- Steadies the top of a drone battery's cell stack inside its case, against vibration and landing shocks.
- Cells: 14 soft pouches side by side, each edge 6 mm wide, at 16 mm pitch, 214 mm over all. Their edges must not be dented.
- Case wall: faces the cell edges across a gap of about 4.3 mm near the top.
- Cooling slots in that wall end 34.5 mm below the cells' top edge and must stay open.
- The pad goes in with the stack, from above.
- One on each long side: 40,000 a year.

Pouch cells vary in size and bruise easily, so the gap wants something soft that stays in compression. Foam sheet does that, and a steel-rule die cuts it with no mould.

I take 6 mm sheet. In a 4.3 mm gap it is squeezed by about 1.7 mm, or 28%: enough to hold the cells and take up tolerances without pressing hard on their edges. One strip, 214 mm long, reaches across all fourteen cells, so there is a single piece to place on each side and every cell is held.

Its height is 24 mm. Set 2 mm below the cells' top edge, it ends 26 mm down and stays 8.5 mm clear of the cooling slots. The corners are rounded by 2 mm. An adhesive face holds it to the stack while that is lowered into the case.

CAD program (FreeCAD, mm):

```python
"""Edge pad. Holds the top of the stack between the case's long walls.

Drawn lying flat: x runs along the stack, y is up, and z = 0 is the adhesive face on the cells. The origin is the pad's middle, 14 mm below the cells' top edge."""

import FreeCAD as App
import Part
from FreeCAD import Vector

CELLS = 14
CELL = (6, 134, 231)
FIN_H = 10
EDGE_PAD_T = 6
CELL_PITCH = CELL[0] + FIN_H
CELL_X = [(k - (CELLS - 1) / 2) * CELL_PITCH for k in range(CELLS)]

EDGE_PAD = (2 * CELL_X[-1] + CELL[0], 24, 2)
w, h, r = EDGE_PAD
t = EDGE_PAD_T

sheet = Part.makeBox(w, h, t, Vector(-w / 2, -h / 2, 0))
corners = [e for e in sheet.Edges if e.BoundBox.ZLength > t / 2]
result = sheet.makeFillet(r, corners)

Part.show(result)
```
